At the output end of a robot joint, a fixed shell supports the front bearing and holds a position sensor beside the turning shaft. Measure forward from the motor housing's face. The shell enters a 60 mm recess there, 1 mm deep. It surrounds a 58 mm ring gear that ends at 10 mm, and must clamp it with six M2.5 screws on a 54 mm circle. The 50 × 6 mm bearing lies from 9 to 15 mm and brings up to 2.2 kN radially. The shaft's 42 mm flange carries magnets from 15.8 to 18.8 mm; a sensor board 14.6 mm wide, from 21.5 to 32.6 mm off the axis, reads them from the side. Two M1.6 screws, 10.4 mm apart on a line 26.5 mm from the axis, hold the board with its back at 16.1 mm. Its ribbon, with an 8 × 2.8 mm plug, runs back to the housing. A turning part passes at 21.5 mm, and a 0.5 mm film on the shell's front must stay 0.2 mm clear of it. Link screws on a 68 mm circle stand 22.5 degrees either side of the sensor. Dry indoor use; 1,200 a year.

The sensor reaches further out than the round shell, so the outline needs a pad: 18 mm wide and 34 mm from the axis, which passes between the link screws. That outline is milled; the seats are bored from the rear in the same 6061 blank, which is then anodised.

Inside, a 50.01 mm seat supports 5 mm of the bearing. The shoulder in front of the bearing stands 0.1 mm clear, and the shell's rear end stops 0.1 mm short of the recess floor. The screws therefore clamp the ring gear and nothing else. Round the gear the bore has 0.2 mm of play, because the bearing centres the ring. Only 0.9 mm of wall is left there, so this sleeve must be cut gently.

A pocket 4.7 mm deep takes the board from the front, and a channel 10.4 mm wide leads its plug past the bearing seat. Screw heads sink 4 mm into notches open to the rim, clear of the turning part.

The part in build123d (millimetres):

```python
"""Output shell.

z = 0 is its front, 20.8 mm forward of the motor housing's face; z runs back toward the housing, and +y points to the sensor.
The AT_ values are measured from the housing's face, with rearward positive.
"""

import math
from build123d import *

EDGE = 0.3  # edge break and lead-in
SLIP = 0.04  # play of spigots and glued seats, off the shaft
SEAT_PLAY = 0.01
RELIEF = 0.1  # a second shoulder stands this far back, so that the screws clamp the first
PITCH = {1.6: 0.35, 2: 0.4, 2.5: 0.45, 3: 0.5}
CORE = {1.6: 1.25, 2: 1.6, 2.5: 2.05, 3: 2.5}  # tap drills
CLEAR = {1.6: 1.8, 2: 2.2, 2.5: 2.7, 3: 3.2}  # clearance holes, ISO 273 fine, but medium for M1.6
CORNER = 2.6
MAIN_BORE, MAIN_D, MAIN_W = MAIN_BEARING = (40, 50, 6)  # 6708
MAIN_SHOULDER = 47  # a housing shoulder this wide meets the outer ring only
RING2_D = 58
RING2_L = 11
RING2_FRONT_SEAT = 1.2
RING2_ROOM = 0.2  # in the output shell, which the front main bearing centres
MAIN_SHIM = 0.2
RING_SCREW = 2.5
RING_SCREW_R = 27
RING_SCREWS = 6
SHAFT_FLANGE = 2.7
TARGET_W = 3  # the groove that the output encoder's magnets fill
SHAFT_SHOULDER = 0.8
SHAFT_JOURNAL = SHAFT_FLANGE + TARGET_W + SHAFT_SHOULDER
SHAFT_L = SHAFT_JOURNAL + MAIN_W
SHIELD_T = 0.5
SHIELD_GAP = 0.2
NOSE_D, NOSE_L, NOSE_BORE, NOSE_BOSS_D, NOSE_BOSS, NOSE_SPIGOT = 60, 21.7, 42.6, 52, 1.5, 1
NOTCH_W, NOSE_NOTCH = 5.5, 4
PAD_W, PAD_TOP, PAD_EDGE, PAD_BLEND = 18, 34, 2.5, 3.2
POCKET_W, POCKET_TOP, POCKET_DEPTH = 15, 32.8, 4.7  # takes the encoder board from the front
CHANNEL_W, CHANNEL_FROM = 10.4, 27.4  # leads its cable past the bearing's seat
ENCODER_SCREW = 1.6
ENCODER_THREAD = 4
ENCODER_HOLES = ((-5.2, 26.5), (5.2, 26.5))
SHELL_RECESS = 1
AT_RING2 = SHELL_RECESS - RING2_L
AT_PLANETS2 = AT_RING2 + RING2_FRONT_SEAT - MAIN_SHIM
AT_SHAFT = AT_PLANETS2 - SHAFT_L
AT_NOSE = AT_SHAFT + SHIELD_GAP + SHIELD_T
MAIN_SEAT = MAIN_D + SEAT_PLAY
NOSE_SEAT, NOSE_RING = AT_PLANETS2 - MAIN_W - RELIEF - AT_NOSE, AT_RING2 - AT_NOSE
NOSE_INSIDE = [(NOSE_BORE, 0, EDGE), (NOSE_BORE, NOSE_SEAT - EDGE), (MAIN_SHOULDER, NOSE_SEAT - EDGE), (MAIN_SHOULDER, NOSE_SEAT), (MAIN_SEAT, NOSE_SEAT),
               (MAIN_SEAT, NOSE_RING, 0.2), (RING2_D + RING2_ROOM, NOSE_RING), (RING2_D + RING2_ROOM, NOSE_L, 0.2)]
NOSE_PROFILE = ([(NOSE_D - SLIP, 0), (NOSE_D - SLIP, NOSE_L, EDGE)], NOSE_INSIDE)


def polar(radius, angle):
    return radius * math.cos(math.radians(angle)), radius * math.sin(math.radians(angle))


def at_angles(radius, angles):
    return [polar(radius, a) for a in angles]


def bolt_circle(radius, count, start=0):
    return at_angles(radius, [start + 360 * k / count for k in range(count)])


RING_HOLES = bolt_circle(RING_SCREW_R, RING_SCREWS)


def chamfered(profile):
    """A profile's outside and inside as (radius, z) points, with the chamfers cut."""
    outside, inside = profile
    loop = [(Vector(c[0] / 2, c[1]), c[2] if len(c) > 2 else 0) for c in outside + inside[::-1]]
    corners = []
    for k, (corner, size) in enumerate(loop):
        neighbours = (loop[k - 1][0], loop[(k + 1) % len(loop)][0])
        points = [corner + (n - corner).normalized() * size for n in neighbours] if size else [corner]
        corners.append([(p.X, p.Y) for p in points])
    return sum(corners[:len(outside)], []), sum(corners[len(outside):], [])[::-1]


def annulus(bore, diameter, z=0):
    with BuildSketch(Plane.XY.offset(z)) as ring:
        Circle(diameter / 2)
        Circle(bore / 2, mode=Mode.SUBTRACT)
    return ring.sketch


def drill_point(diameter):
    return diameter / 2 / math.tan(math.radians(59))


def stepped_holes(spots, z, way, diameter, depth, core, core_depth, pointed=True):
    """Tapped or reamed holes from the face at z, running along way (1 or -1), with the drilled core beyond them."""
    tip = core_depth + (drill_point(core) if pointed else 0)
    with BuildPart() as hole:
        with BuildSketch(Plane.XZ):
            steps = [(0, 0), (diameter / 2, 0), (diameter / 2, depth), (core / 2, depth), (core / 2, core_depth), (0, tip)]
            Polygon(*[(r, z + way * d) for r, d in steps], align=None)
        revolve(axis=Axis.Z)
    return [Pos(x, y) * hole.part for x, y in spots]


def tap_drill_depth(size, thread):
    return round(thread + 2 * PITCH[size], 1)


def tapped(spots, z, way, size, thread):
    return stepped_holes(spots, z, way, size, thread, CORE[size], tap_drill_depth(size, thread))


def discs(spots, diameter, z=0):
    with BuildSketch(Plane.XY.offset(z)) as holes:
        with Locations(*spots):
            Circle(diameter / 2)
    return holes.sketch


def notches(radius, count, width, z=0, start=0):
    """Screw-head pockets that run out through the rim."""
    with BuildSketch(Plane.XY.offset(z)) as pockets:
        with PolarLocations(radius + width, count, start):
            SlotCenterToCenter(2 * width, width)
    return pockets.sketch


def padded(diameter, blend, z=0):
    """A round outline with the encoder pad on top."""
    with BuildSketch(Plane.XY.offset(z)) as outline:
        Circle(diameter / 2)
        RectangleRounded(PAD_W, PAD_TOP, PAD_EDGE, align=(Align.CENTER, Align.MIN))
        fillet([v for v in outline.vertices() if v.Y > 0 and abs(abs(v.X) - PAD_W / 2) < 0.01 and v.Y < diameter / 2], blend)
    return outline.sketch


def upright_pocket(width, low, high, corner, z=0):
    with BuildSketch(Plane.XY.offset(z)) as pocket:
        with Locations((0, (low + high) / 2)):
            RectangleRounded(width, high - low, corner)
    return pocket.sketch


def encoder_pocket():
    return upright_pocket(POCKET_W, NOSE_BORE / 2 - 2 * CORNER, POCKET_TOP, CORNER)


def encoder_channel():
    return upright_pocket(CHANNEL_W, CHANNEL_FROM, POCKET_TOP, CORNER)


with BuildPart() as shell:
    extrude(padded(NOSE_BOSS_D, CORNER), NOSE_BOSS)
    extrude(padded(NOSE_D, PAD_BLEND, NOSE_BOSS), NOSE_L - NOSE_SPIGOT - NOSE_BOSS)
    extrude(annulus(NOSE_BORE, NOSE_D - SLIP, NOSE_L - NOSE_SPIGOT), NOSE_SPIGOT)
    chamfer(shell.faces().sort_by(Axis.Z)[-1].outer_wire().edges(), EDGE)
    with BuildSketch(Plane.XZ):
        Polygon((0, 0), *chamfered(NOSE_PROFILE)[1], (0, NOSE_L), align=None)
    revolve(axis=Axis.Z, mode=Mode.SUBTRACT)
    extrude(encoder_pocket(), POCKET_DEPTH, mode=Mode.SUBTRACT)
    extrude(encoder_channel(), NOSE_L, mode=Mode.SUBTRACT)
    add(tapped(ENCODER_HOLES, POCKET_DEPTH, 1, ENCODER_SCREW, ENCODER_THREAD), mode=Mode.SUBTRACT)
    extrude(notches(RING_SCREW_R, RING_SCREWS, NOTCH_W), NOSE_NOTCH, mode=Mode.SUBTRACT)
    extrude(discs(RING_HOLES, CLEAR[RING_SCREW]), NOSE_RING, mode=Mode.SUBTRACT)

result = shell.part
```
